The nose is the tube that a server's coolant plug pushes into the rack's socket. It floats sideways to find its line. Distances are from the tip.

- Socket: 14.36 to 14.38 mm bore with O-rings for a 14.3 mm nose, behind a 30° funnel. The rear one crosses from the nose to a sleeve pressed against its tip, and so does the ring of the valve head that enters.
- Two like valve heads, 9.2 mm, with a 1.5 mm cord on a 6.75 mm groove floor. One closes the tip, flush, and stops on a cone of 30° a side from 3.8 mm; its guide is 12.5 mm. The other enters 13.2 mm from the front. The rings stand 9.75 mm across when free, and 38 mm² must stay open round them.
- Cover: 16.8 mm hole, inner face at 30.2 mm, with a 0.8 mm washer behind it.
- Housing: floor at 34.8 mm, cavity 24.9 mm. Sideways travel 1.15 mm to the wall.
- On the floor: a seat 14.8 mm across and 1.9 mm thick, with a 12.5 mm spigot, and round it a 16 × 2.5 mm O-ring that seals to the nose.
- 16 bar working, 48 bar burst, water or glycol; 100,000 a year.

Flow and the standard 14.3 mm outside squeeze the wall between them. A 12.6 mm bore leaves 50 mm² round the 9.75 mm valve rings and a 0.85 mm wall. At 48 bar that wall carries 4.8 × 12.6 / 1.7 = 36 MPa, easy for 316, which also stands the coolant.

At the tip the bore closes to a 9.3 mm land, then opens at 30° a side to form the valve's stop. Lead-ins of 15°, 1 mm long, inside and out, let the rings cross. Both seal diameters are turned from the tip in one chucking; the rest is reached from the rear.

The flange is 22.6 mm, so the cavity wall stops it after 1.15 mm. It is 3.5 mm thick and ends 0.3 mm off the floor, so it does not rub the seal's track. A recess in its back, 21 mm across and 1.75 mm deep, leaves the O-ring 2.05 mm of height, an 18% squeeze. The 0.15 mm left above the seat is end play.

The part in CadQuery (millimetres):

```python
"""Nose."""

import math
import cadquery as cq

BREAK = 0.2  # edge break
PLAY = 0.1  # of a valve or a ring in its bore, on the diameter
NOSE_D = 14.3
GROOVE_EDGE = 0.15
LEAD_L, LEAD_ANGLE = 1, 15  # lead-ins of nose and sleeve, inside and out, where the rings cross from one to the other
CONE_ANGLE, BLEND_R = 30, 3  # funnel and valve cones; these and the lead-ins blend into their seal diameters, so a ring meets under 20 degrees
FLANGE_D, FLANGE_T = 22.6, 3.5
FACE_RING = 16, 2.5  # O-ring: bore, cord
FACE_GLAND = 2.05
FLANGE_GAP = 0.3  # from the floor: twice the end play, so that a cocked flange still clears the seal's track
RECESS_D, RECESS_DEPTH = FACE_RING[0] + 2 * FACE_RING[1], FACE_GLAND - FLANGE_GAP
NOSE_L, NOSE_BORE, TIP_R, ROOT_R = 34.5, 12.6, 0.5, 0.5
VALVE_BORE = 9.3
HEAD_L = 3.8
HEAD_D = VALVE_BORE - PLAY


def run(d0, d1, angle):
    """Length of a cone between two diameters."""
    return abs(d1 - d0) / 2 / math.tan(math.radians(angle))


def rise(length, angle):
    """Change of diameter along a cone."""
    return 2 * length * math.tan(math.radians(angle))


TIP_LINE = [(NOSE_D - rise(LEAD_L, LEAD_ANGLE), 0, TIP_R), (NOSE_D, LEAD_L, BLEND_R)]
VALVE_MOUTH_LINE = [(VALVE_BORE + rise(LEAD_L, LEAD_ANGLE), 0), (VALVE_BORE, LEAD_L, BLEND_R)]
NOSE_LINE = [*TIP_LINE, (NOSE_D, NOSE_L - FLANGE_T, ROOT_R), (FLANGE_D - 2 * BREAK, NOSE_L - FLANGE_T),
             (FLANGE_D, NOSE_L - FLANGE_T + BREAK), (FLANGE_D, NOSE_L - BREAK), (FLANGE_D - 2 * BREAK, NOSE_L)]
NOSE_CONE_AT = HEAD_L + run(HEAD_D, VALVE_BORE, CONE_ANGLE)
RECESS_AT = NOSE_L - RECESS_DEPTH
NOSE_BORE_LINE = [(VALVE_BORE, NOSE_CONE_AT, BLEND_R), (NOSE_BORE, NOSE_CONE_AT + run(VALVE_BORE, NOSE_BORE, CONE_ANGLE)),
                  (NOSE_BORE, RECESS_AT - BREAK), (NOSE_BORE + 2 * BREAK, RECESS_AT), (RECESS_D, RECESS_AT),
                  (RECESS_D, NOSE_L - GROOVE_EDGE), (RECESS_D + 2 * GROOVE_EDGE, NOSE_L)]


def section(outline):
    """Half section between an outline and the axis, ready to revolve."""
    start, end = (0, outline[0][1]), (0, outline[-1][1])
    half = cq.Sketch().polygon([start, *[(d / 2, z) for d, z, *_ in outline], end, start])
    for d, z, radius in [corner for corner in outline if len(corner) == 3]:
        half = half.vertices(cq.selectors.NearestToPointSelector((d / 2, z, 0))).fillet(radius).reset()
    return half


nose = cq.Workplane("XZ").placeSketch(section(NOSE_LINE)).revolve(360, (0, 0, 0), (0, 1, 0))
bore = cq.Workplane("XZ").placeSketch(section(VALVE_MOUTH_LINE + NOSE_BORE_LINE)).revolve(360, (0, 0, 0), (0, 1, 0))

result = nose.cut(bore)
```
